Design the guard over the two wheels on one side of an outdoor robot; it also serves as the place where people take hold to lift, with 150 N upward at either end. Measured from the robot's middle and the ground, the side wall is 160 mm out and offers M5 threads at ±20 mm (227 mm up) and ±179 mm (247 mm up), and the tyres, 260 mm across and 84 mm wide, turn about points 212 mm out, ±180 mm along and 130 mm up. Sloping plates on the robot's ends, leaning out 29 degrees as they run down from 252 mm along and 282.5 mm up, have their side edges 130 mm from the centreline, reaching 53.5 mm down the slope, and should be met without a wide gap; a separate plate, welded behind each end of the guard and screwed to the wall, will help to carry the lift.

A hand's pull and a stone's knock both call for something stiffer than a skin, so this is 2.66 mm 5052 sheet, cut by laser, bent and powder-coated. The top is a shallow V, lowest between the wheels at 234 mm and rising to 293 mm at the ends. Its middle fold runs outward from the wall and stiffens the overhang. The tyres clear it by 7.6 mm, which is tight for packed mud.

At each end a 76 mm flap turns down at the same 29 degrees as the end plates. Its inner part is bent back by 37 degrees and stops 0.5 mm from their edges.

Four tabs meet the wall's threads, with relief slots beside them so that each bends by itself. The holes in the two middle tabs begin under 3 mm from the bend and would be pulled oval, so the tabs are drilled in a jig after bending. Front and rear halves are alike, so the part fits either side.

The part in build123d (millimetres):

```python
"""Fender. The right fender; turned half round it is the left one."""

from math import atan, cos, degrees, radians, sin, tan
from build123d import *

FENDER_T, FENDER_R = 2.66, 3
LOOSE_HOLE = 6  # where a screw joins two bent or welded pieces
TUB_X = 160
DIP_Z, DIP_X = 234, 232
CREST_Y, CREST_Z, CREST_X = 268, 293, 249.5
FENDER_SLOPE = degrees(atan((CREST_Z - DIP_Z) / CREST_Y))
LEAN = 29  # of flaps and end plates, from upright
FLAP_L, FLAP_X, FLAP_TIP_X, FLAP_CORNER = 76, 156, 224.5, 8
CHEEK_ANGLE, CHEEK_L = 37, 55.5
TABS = ((18, 23, 11.5), (178, 46, 26))  # from the dip, width, and down to the screw
TAB_EDGE, TAB_RELIEF, FENDER_GAP = 6.5, 2.7, 1
SHIELD_X = 130
ON_BASE = (Align.CENTER, Align.CENTER, Align.MIN)


def setback(angle, radius):
    """From the sharp corner of a bend to where its radius begins."""
    return radius * tan(radians(abs(angle)) / 2)


def fold(plane, at, heading, span, angle, t, r):
    """Adds a bend to the sheet that lies on plane, and gives the plane of the next panel.
    The bend starts at the point at, and leaves the panel toward heading; span lies along it."""
    start = plane.location * Location((*at, 0), (0, 0, heading - 90))
    pivot = t + r if angle > 0 else -r
    section = start * Pos(sum(span) / 2, 0, t / 2) * Rot(90, 0, 0) * Face.make_rect(span[1] - span[0], t)
    axis = Axis((0, 0, pivot), (1 if angle > 0 else -1, 0, 0)).located(start)
    revolve(section, axis, abs(angle))
    return Plane(start * Pos(0, 0, pivot) * Rot(angle, 0, 0) * Pos(0, 0, -pivot))


def outline(plane, corners, rounds=()):
    """A sketch of a polygon; rounds lists (number of a corner, radius)."""
    with BuildSketch() as sketch:
        Polygon(*corners, align=None)
        for k, radius in rounds:
            fillet(sketch.vertices().sort_by_distance((*corners[k], 0))[0], radius)
    face = sketch.face()
    return plane * (face if face.normal_at().Z > 0 else -face)


def both_ways(half):
    """The corners of an outline that is symmetric about its second axis, from its right half."""
    return [*half, *[(-x, y) for x, y in reversed(half)]]


def strip(plane, half_width, length, corner=0):
    """A sketch of a rectangular panel that stands on plane's x axis."""
    rounds = [(1, corner), (2, corner)] if corner else []
    return outline(plane, both_ways([(half_width, 0), (half_width, length)]), rounds)


outer, c, s = FENDER_R + FENDER_T, cos(radians(FENDER_SLOPE)), sin(radians(FENDER_SLOPE))
flap_angle = FENDER_SLOPE + 90 - LEAN
dip, crest, cheek_back = setback(2 * FENDER_SLOPE, FENDER_R), setback(flap_angle, outer), setback(CHEEK_ANGLE, outer)
run, drop = CREST_Y / c - dip - crest, FLAP_L - crest
edge, inner, root = TUB_X + FENDER_GAP, TUB_X + outer, FLAP_X + cheek_back
reach = (FLAP_X - SHIELD_X - 0.5) / cos(radians(CHEEK_ANGLE)) - cheek_back
top = Plane((0, dip * c, DIP_Z + dip * s), x_dir=(-1, 0, 0), z_dir=(0, s, -c))
with BuildPart() as fender:
    extrude(outline(top, [(edge, 0), (DIP_X, 0), (CREST_X, run), (root + 1, run), (root + 1, run - 5), (edge, run - 8)]), FENDER_T)
    flap = fold(top, (0, run), 90, (root + 1, CREST_X), flap_angle, FENDER_T, FENDER_R)
    extrude(outline(flap, [(root, 0), (CREST_X, 0), (FLAP_TIP_X, drop), (root, drop)], [(2, FLAP_CORNER)]), FENDER_T)
    cheek = fold(flap, (root, 0), 180, (0, drop), CHEEK_ANGLE, FENDER_T, FENDER_R)
    extrude(outline(cheek, [(0, 0), (drop, 0), (CHEEK_L - crest, reach), (0, reach)]), FENDER_T)
    for along, width, down in TABS:
        with BuildSketch(top):
            with Locations((inner, along - dip)):
                RectangleRounded(2 * outer, width + 2 * TAB_RELIEF, 1, align=(Align.MAX, Align.CENTER))
                with GridLocations(0, width + TAB_RELIEF, 1, 2):
                    SlotCenterToCenter(TAB_RELIEF, TAB_RELIEF)
        extrude(amount=FENDER_T, mode=Mode.SUBTRACT)
        tab = fold(top, (inner, along - dip), 180, (-width / 2, width / 2), 90, FENDER_T, FENDER_R)
        extrude(strip(tab, width / 2, down + TAB_EDGE - outer, 2), FENDER_T)
        with Locations(tab * Pos(0, down - outer)):
            Cylinder(LOOSE_HOLE / 2, FENDER_T, align=ON_BASE, mode=Mode.SUBTRACT)
    mirror(about=Plane.XZ)
    fold(top, (0, 0), -90, (-DIP_X, -edge), -2 * FENDER_SLOPE, FENDER_T, FENDER_R)

result = fender.part
```
